- The trough of a drawer that catches milk, coffee and rinse water under a kiosk's serving hatch. Staff pull it out and wash it every day.
- Datum: the inside of the kiosk's front skin; lengths run to the rear.
- Drips fall from 5 to 175 mm. The rear door's opening is at 1,253 mm, and a hand reaches in about 400 mm.
- It slides on two ledges, each 18 mm wide, between upright flanges 217 mm apart.
- It passes a portal 234 mm wide and 73 mm high above the ledges, then a lane 240 mm wide. At the door it is lifted over lock keepers and switches that stand up to 19 mm above the ledges.
- Flat end plates, 2 mm thick, close both ends and carry the handhold. They are welded on.
- Capacity: at least 4 litres. There is no drain.
- 100 a year.

Daily washing and sour milk call for stainless steel. I use 1 mm 304, laser-cut and folded into a plain channel. With two bends of 2 mm inside radius it has no tight corners along its length. The flat end plates do make square corners at both ends: their welds must run along the inside without a gap and be dressed smooth, or milk stays there. The model is still the open channel alone, without the plates or these welds.

The width is 214 mm, which leaves 1.5 mm on each side between the flanges. The length is 870 mm. Only the first 175 mm catches drips, but the rest brings the rear end to within about 380 mm of the door, where a hand can take it.

Sides 30 mm high give 212 x 870 x 29 mm = 5.3 litres to the brim and pass the portal easily. Left square-cut, their upper edges of 1 mm sheet could cut the hands that wash the tray. So both are rounded to 0.3 mm, inside and out, over their whole length. This is done on the flat blank, before it is folded.

The floor spans 181 mm between the ledges. Brim-full it bears 0.00029 N/mm², which bends a 1 mm sheet by about 0.25 mm at 7 MPa. It needs no ribs, and none are there to trap milk.

CAD program (CadQuery, mm):

```python
"""Drip tray. A drawer under the serving hatch. It is drawn out to the rear, lifted over the door's sill, and washed daily.
The origin is at the middle of its length and width, on its underside, 437 mm behind the inside of the front skin; y runs to the rear and z up"""

import cadquery as cq

DRIP_W = 214
DRIP_L = 870
DRIP_H = 30
DRIP_T = 1
EDGE_R = 0.3  # on the upper edges, for the hands that wash the tray

r = 2 * DRIP_T  # the inside radius of the bends

inside = (
    cq.Workplane("XY", origin=(0, 0, DRIP_T))
    .box(DRIP_W - 2 * DRIP_T, DRIP_L, DRIP_H, centered=(True, True, False))
    .edges("|Y and <Z")
    .fillet(r)
)

result = (
    cq.Workplane("XY")
    .box(DRIP_W, DRIP_L, DRIP_H, centered=(True, True, False))
    .edges("|Y and <Z")
    .fillet(r + DRIP_T)
    .cut(inside)
    .edges("|Y and >Z")
    .fillet(EDGE_R)
)
```
